The lower half of a toy mouse joins the mouse to the stalk that carries it. Datum: the mouse's centre line on its underside, level with the stalk; x to the nose, y left, z up.

- Outline over the fur, as x / half width: -23/3.4, -20.5/5.6, -12.5/9.9, 1/12, 14/9.8, 22/5.6, 26/2.4.
- The HIPS back stands at z = 3.2, its inside 2.4 mm within that outline. The fur, 1 mm thick, ends there too.
- The rubbery stalk enters at (0, -1.5), turned 9 degrees clockwise. Its shoulder stops at z = 0; its neck, 5.4 x 3 mm, round in front and square behind, goes up 10 mm. A steel pin, 2 x 8 mm, crosses it sideways at z = 6.
- The tail's root, 3.6 x 2 mm and 8 mm long, leaves at x = -20.4 under the back, sloping down by 12 degrees.

A cat may pull up with 50 N. Felt lies 1 mm below. 100,000 yearly.

The pull decides the middle of this part. A block, 8.4 x 6.4 mm, rises round the stalk to z = 6 and has a half-round bed on top for the pin. The pin rests on 3.2 mm of plastic in all: 50 / (2 x 3.2) = 8 MPa, which HIPS bears. The hole copies the neck's round and square ends, so the mouse fits one way only.

HIPS also glues well to the back, and a simple two-part mould with one core forms all of this. The floor is 1.2 mm thick and flat underneath, to stay off the felt. A rib across it stiffens the middle.

The sides flare from 1.8 mm inside the outline at the bottom to 0.1 mm at the rim, so the rim covers the fur's cut edge. A lip rises 1 mm inside the back, with 0.25 mm of play, and places it for gluing. At the rump a sloping slot, 3.8 mm wide, takes the tail's root.

The model, in FreeCAD:

```python
"""Mouse belly."""

from math import cos, radians, tan

import FreeCAD as App
import Part
from FreeCAD import Vector

DRAFT = 1
FINE_DRAFT = 0.6  # ribs, bores and tall thin walls
SLIP = 0.05  # steel pins in their seats
PIN_D = 2
STALK_W = 5.4
STALK_T = 3
STALK_IN = 6
STALK_PIN_L = 8
MOUSE_PROFILE = ((-23, 3.4), (-20.5, 5.6), (-12.5, 9.9), (1, 12), (14, 9.8), (22, 5.6), (26, 2.4))  # x, half width
MOUSE_INSET = 1.5
MOUSE_YAW = 9
FUR = 1  # thickness of the fur on the back
MOUSE_WALL, BELLY_H = 1.2, 3.2
TAIL_T = 2
TAIL_ROOT_W = 3.6
TAIL_ROOT_L = 8
TAIL_X, TAIL_DROOP = -20.4, 12  # where it leaves the rump
TAIL_SEAT = App.Placement(
    Vector(TAIL_X, 0, BELLY_H - TAIL_T / cos(radians(TAIL_DROOP))),
    App.Rotation(Vector(0, 1, 0), -TAIL_DROOP),
)
STALK_SEAT = App.Placement(Vector(0, -MOUSE_INSET, 0), App.Rotation(Vector(0, 0, 1), -MOUSE_YAW))


def pad(x, y, z0, z1, draft=FINE_DRAFT, middle=0):
    """A rib or pocket, x by y at z0, that narrows toward z1."""
    less = 2 * abs(z1 - z0) * tan(radians(draft))
    ends = []
    for z, k in ((z0, 0), (z1, less)):
        a, b = (x - k) / 2, (y - k) / 2
        corners = [(-a, -b), (a, -b), (a, b), (-a, b), (-a, -b)]
        ends.append(Part.makePolygon([Vector(middle + px, py, z) for px, py in corners]))
    return Part.makeLoft(ends, True, True)


def neck_outline(z, margin=0):
    """The stalk's neck, x forward: round in front and square behind, so that the mouse goes on one way only."""
    w, t = STALK_W / 2 + margin, STALK_T / 2 + margin
    front = Part.Arc(Vector(w - t, t, z), Vector(w, 0, z), Vector(w - t, -t, z)).toShape()
    back = Part.makePolygon([Vector(w - t, -t, z), Vector(-w, -t, z), Vector(-w, t, z), Vector(w - t, t, z)])
    return Part.Wire([front] + back.Edges)


def rounded_rectangle(x, y, r, z):
    """A rectangle with round corners, centred on the z axis."""
    a, b = x / 2 - r, y / 2 - r
    centres = ((a, b), (-a, b), (-a, -b), (a, -b))
    arcs = [
        Part.makeCircle(r, Vector(cx, cy, z), Vector(0, 0, 1), 90 * i, 90 * (i + 1))
        for i, (cx, cy) in enumerate(centres)
    ]
    edges = []
    for i, arc in enumerate(arcs):
        following = arcs[(i + 1) % 4]
        start = arc.valueAt(arc.LastParameter)
        end = following.valueAt(following.FirstParameter)
        edges += [arc, Part.makeLine(start, end)]
    return Part.Wire(edges)


def mouse_plan(z, inset=0):
    """The mouse from above, drawn in by about inset."""
    rump, nose, wide = MOUSE_PROFILE[0][0], MOUSE_PROFILE[-1][0], max(w for _, w in MOUSE_PROFILE)
    middle, shorter = (rump + nose) / 2, 1 - 2 * inset / (nose - rump)
    points = [(middle + (x - middle) * shorter, w * (1 - inset / wide)) for x, w in MOUSE_PROFILE]
    left = [Vector(x, w, z) for x, w in points]
    right = [Vector(x, -w, z) for x, w in points]
    left_side, right_side = Part.BSplineCurve(), Part.BSplineCurve()
    left_side.interpolate(left)
    right_side.interpolate(right)
    return Part.Wire([
        left_side.toShape(),
        Part.makeLine(left[-1], right[-1]),
        right_side.toShape(),
        Part.makeLine(right[0], left[0]),
    ])


def mouse_loft(*sections):
    """A solid between plans of the mouse, each given as z and inset."""
    return Part.makeLoft([mouse_plan(z, inset) for z, inset in sections], True, True)


lip = FUR + MOUSE_WALL + 0.45
belly = mouse_loft((0, 1.8), (BELLY_H, 0.1))
belly = belly.fuse(mouse_loft((BELLY_H, lip), (BELLY_H + 1, lip + 0.35)))
belly = belly.cut(mouse_loft((MOUSE_WALL, lip + 1.9), (BELLY_H + 1, lip + 1.5)))

# Notch for the tail, and the socket for the stalk with a rib across and a bed for the pin
belly = belly.fuse(
    pad(TAIL_ROOT_L - 2, TAIL_ROOT_W, MOUSE_WALL - 0.2, BELLY_H + 1, middle=TAIL_X + TAIL_ROOT_L / 2 + 1)
)
notch_l, notch_w = 2 * TAIL_ROOT_L + 4, TAIL_ROOT_W + 0.2
notch = Part.makeBox(notch_l, notch_w, 6, Vector(-notch_l / 2, -notch_w / 2, 0))
belly = belly.cut(notch.transformed(TAIL_SEAT.toMatrix()))
belly = belly.fuse(
    pad(MOUSE_WALL, 2 * (max(w for _, w in MOUSE_PROFILE) - lip - 1), MOUSE_WALL, BELLY_H + 0.8)
)

less = (STALK_IN - MOUSE_WALL) * tan(radians(DRAFT))
socket = Part.makeLoft(
    [
        rounded_rectangle(STALK_W + 3 - 2 * k, STALK_T + 3.4 - 2 * k, 1.6 - k, z)
        for z, k in ((MOUSE_WALL, 0), (STALK_IN, less))
    ],
    True,
    True,
)
belly = belly.fuse(socket.transformed(STALK_SEAT.toMatrix())).removeSplitter()

neck = Part.makeLoft([neck_outline(z, margin) for z, margin in ((0, 0.12), (STALK_IN, 0))], True, True)
belly = belly.cut(neck.transformed(STALK_SEAT.toMatrix()))
pin = Part.makeCylinder(
    (PIN_D + SLIP) / 2, STALK_PIN_L, Vector(0, -STALK_PIN_L / 2, STALK_IN), Vector(0, 1, 0)
)
belly = belly.cut(pin.transformed(STALK_SEAT.toMatrix()))

result = belly.removeSplitter()
Part.show(result)
```
